The shaft of a 3,000 rpm motor carries an armature of about 2 kg and gives 0.95 N m, 1.9 N m in a jam, through a slide-on pinion. Measured back from the front bearing's front face, it takes the pinion (8 mm bore, 2 mm key, 8 mm circlip) at −34.5 to −18.5 mm, a 15 mm lip seal at −8.7 to −1.7, a 15 mm bearing at 0 to 11 that must be located both ways, a lamination pack of 18 mm bore at 27 to 72, a commutator of 16 mm bore at 99 to 123.5, and a 12 mm bearing at 126 to 136. Pack and commutator are pressed on from the rear, with 4 mm keyways that must line up to set the bars to the slots; 1,000 shafts are needed a year.

Pressing from the rear means each diameter behind a seat must pass the bore. The steps therefore fall from 18.04 mm at the pack, through a 17.5 mm neck, to 16.04 mm at the commutator and 12.01 mm at the bearing. A 20.5 mm collar between front bearing and pack is the stop for both, and a circlip groove holds the bearing's other side.

All three keyways are milled in one set-up, in one line. The two rear keys stand out behind their press seats, so pack and commutator find them before the force begins.

The 8 mm nose is weakest: on a 6.8 mm core, 1.9 N m gives 31 MPa. C45 is enough, and it hardens at the seal's track. A 3 mm ramp from 13 mm lets the seal's lip slide on. Centre holes at both ends serve grinding.

The model, in CadQuery:

```python
"""Armature shaft. z runs to the rear from the nose's tip, so the front bearing's front face lies at z = 36.2; the keyways face +x.

Names that end in _X are stations behind the gearbox's mounting face; the sun is the pinion."""

from math import radians, tan
import cadquery as cq

HOUSING_L = 44
BARREL_L = 60
RING_L = 12
BARREL_X = HOUSING_L
RING_X = BARREL_X + BARREL_L
ADAPTER_X = RING_X + RING_L
EDGE, LEAD_IN = 0.3, 0.5  # broken edges; chamfers of spigots, seats and shaft ends
SLIP, PRESS, TIGHT = 0.04, 0.04, 0.03  # on the diameter: off a spigot, on a pressed shaft, off the seat of a bought pin or key
K5 = 0.01
OUTPUT_BEARING, FRONT_BEARING, REAR_BEARING = (30, 55, 13), (15, 35, 11), (12, 32, 10)  # 6006, 6202, 6201
SHIM = (6, 12, 0.5)
# the groove's diameter and width
JOURNAL_CIRCLIP, SUN_CIRCLIP = (14.3, 1.1), (7.6, 0.9)  # DIN 471, 15 x 1 and 8 x 0.8
BOSS_H = 2.5
SEAL_CARRIER_L = 14
SHOULDER_L = 5
BEARING_1_X = SEAL_CARRIER_L - BOSS_H
SPACER_X = BEARING_1_X + OUTPUT_BEARING[2]
BEARING_2_X = SPACER_X + SHOULDER_L
CIRCLIP_X = BEARING_2_X + OUTPUT_BEARING[2]
PILOT_L = 2
SECOND_FACE = 18
END_PLAY = 0.1
THRUST_T = 1
OUTPUT_HUB_L = 6.5
OUTPUT_PLATE_T = 10
FIRST_CARRIER_T = 9
INPUT_SUN_FACE, SUN_BORE, SUN_SLIP = 16, 8, 0.02  # it slides on by hand, so that no press force reaches a bearing
SUN_KEY = (2, 2, 14)
SUN_KEY_DEPTH = 1.2
TAIL_END_X = CIRCLIP_X + OUTPUT_HUB_L + OUTPUT_PLATE_T
SECOND_PLANET_X = TAIL_END_X + SHIM[2] + END_PLAY
FIRST_CARRIER_X = SECOND_PLANET_X + SECOND_FACE + END_PLAY + THRUST_T
FIRST_PLANET_X = FIRST_CARRIER_X + FIRST_CARRIER_T + SHIM[2] + END_PLAY
INPUT_SUN_X = FIRST_PLANET_X + 2 * END_PLAY
SEAL_SEAT_L = 7.3
WEB_T = 1.2
RELIEF_L = 0.5
FRONT_BEARING_X = ADAPTER_X - PILOT_L + SEAL_SEAT_L + WEB_T + RELIEF_L
BEARING_CIRCLIP_X = FRONT_BEARING_X + FRONT_BEARING[2]
SHEET_T = 0.5
SHEETS = 90
STACK_X = 150
STACK_L = SHEETS * SHEET_T
STACK_BORE, STACK_STOP_D, NECK_D = 18, 20.5, 17.5
STACK_KEY = (4, 4, 45)
COMMUTATOR_KEY = (4, 4, 20)
ROTOR_KEY_DEPTH = 2.5
STACK_KEY_X, COMMUTATOR_KEY_X, HUB_LEAD = 178.5, 236, 8  # each key stands out behind its press seat, and is found first
BAR_X = 223
HUB_BORE = 16
HUB_COLLAR = 1
RAMP_D, RAMP_L = 13, 3  # ISO 6194 lead-in for the 15 mm seal
NOSE_TIP, REAR_BEARING_X = 0.8, 249  # the tip is the shaft beyond the sun's circlip groove
NOSE_X = INPUT_SUN_X - SUN_CIRCLIP[1] - NOSE_TIP
ROTOR_STEPS = [  # diameter, and the station where it ends
    (SUN_BORE - SUN_SLIP, INPUT_SUN_X + INPUT_SUN_FACE), (FRONT_BEARING[0] + K5, BEARING_CIRCLIP_X), (STACK_STOP_D, STACK_X),
    (STACK_BORE + PRESS, STACK_X + STACK_L + 1), (NECK_D, BAR_X - HUB_COLLAR), (HUB_BORE + PRESS, REAR_BEARING_X - HUB_LEAD),
    (HUB_BORE - SLIP, REAR_BEARING_X), (REAR_BEARING[0] + K5, REAR_BEARING_X + REAR_BEARING[2])]
NOSE, JOURNAL, STOP, STACK_SEAT, NECK, HUB_SEAT, HUB_PILOT, REAR_JOURNAL = [(d, x - NOSE_X) for d, x in ROTOR_STEPS]
ROTOR_OUTSIDE = [
    (NOSE[0], 0, 0.2), NOSE, (RAMP_D, NOSE[1]), (JOURNAL[0], NOSE[1] + RAMP_L), JOURNAL, (STOP[0], JOURNAL[1], EDGE), (*STOP, EDGE),
    (STACK_SEAT[0], STOP[1]), STACK_SEAT, (NECK[0], STACK_SEAT[1] + 2), NECK, (HUB_SEAT[0], NECK[1]), HUB_SEAT,
    (HUB_PILOT[0], HUB_SEAT[1] + LEAD_IN), (*HUB_PILOT, EDGE), (REAR_JOURNAL[0], HUB_PILOT[1]), (*REAR_JOURNAL, LEAD_IN)]


def chamfered(outline):
    """An outline's corners as (radius, z), each chamfer as two of them. End faces run toward the axis."""
    corners = [cq.Vector(d / 2, z) for d, z, *_ in outline]
    face = cq.Vector(-1, 0)
    around = [corners[0] + face, *corners, corners[-1] + face]
    points = []
    for (_, _, *size), before, corner, after in zip(outline, around, corners, around[2:]):
        points += [corner + (other - corner).normalized() * size[0] for other in (before, after)] if size else [corner]
    return [(p.x, p.y) for p in points]


def keyway(key, floor, middle):
    """The room of a key in the top of a shaft."""
    width, height, length = key
    return cq.Workplane("YZ", origin=(floor, 0, middle)).slot2D(length, width - TIGHT, 90).extrude(height)


CENTRE_HOLE_D = 4  # 60 degree centres for grinding


def centre_cone(d):
    """The room of a 60 degree centre hole that runs along +z."""
    return cq.Workplane(obj=cq.Solid.makeCone(d / 2, 0, d / 2 / tan(radians(30))))


ROTOR_KEYWAYS = [  # key, floor, middle
    (SUN_KEY, SUN_BORE / 2 - SUN_KEY_DEPTH, NOSE[1] - INPUT_SUN_FACE / 2),
    (STACK_KEY, STACK_BORE / 2 - ROTOR_KEY_DEPTH, STACK_KEY_X - NOSE_X),
    (COMMUTATOR_KEY, HUB_BORE / 2 - ROTOR_KEY_DEPTH, COMMUTATOR_KEY_X - NOSE_X)]
ROTOR_GROOVES = [(SUN_CIRCLIP, INPUT_SUN_X - NOSE_X), (JOURNAL_CIRCLIP, FRONT_BEARING_X - NOSE_X)]  # circlip, and the face that it holds

shaft = (
    cq.Workplane("XZ")
    .polyline([(0, 0), *chamfered(ROTOR_OUTSIDE), (0, REAR_JOURNAL[1])])
    .close()
    .revolve(360, (0, 0), (0, 1))
    .cut(centre_cone(CENTRE_HOLE_D))
    .cut(centre_cone(CENTRE_HOLE_D).rotate((0, 0, 0), (1, 0, 0), 180).translate((0, 0, REAR_JOURNAL[1])))
)
for (groove, slot), face in ROTOR_GROOVES:
    shaft = shaft.cut(
        cq.Workplane("XY", origin=(0, 0, face)).circle(STACK_STOP_D / 2).circle(groove / 2).extrude(-slot)
    )
for way in ROTOR_KEYWAYS:
    shaft = shaft.cut(keyway(*way))

result = shaft
```
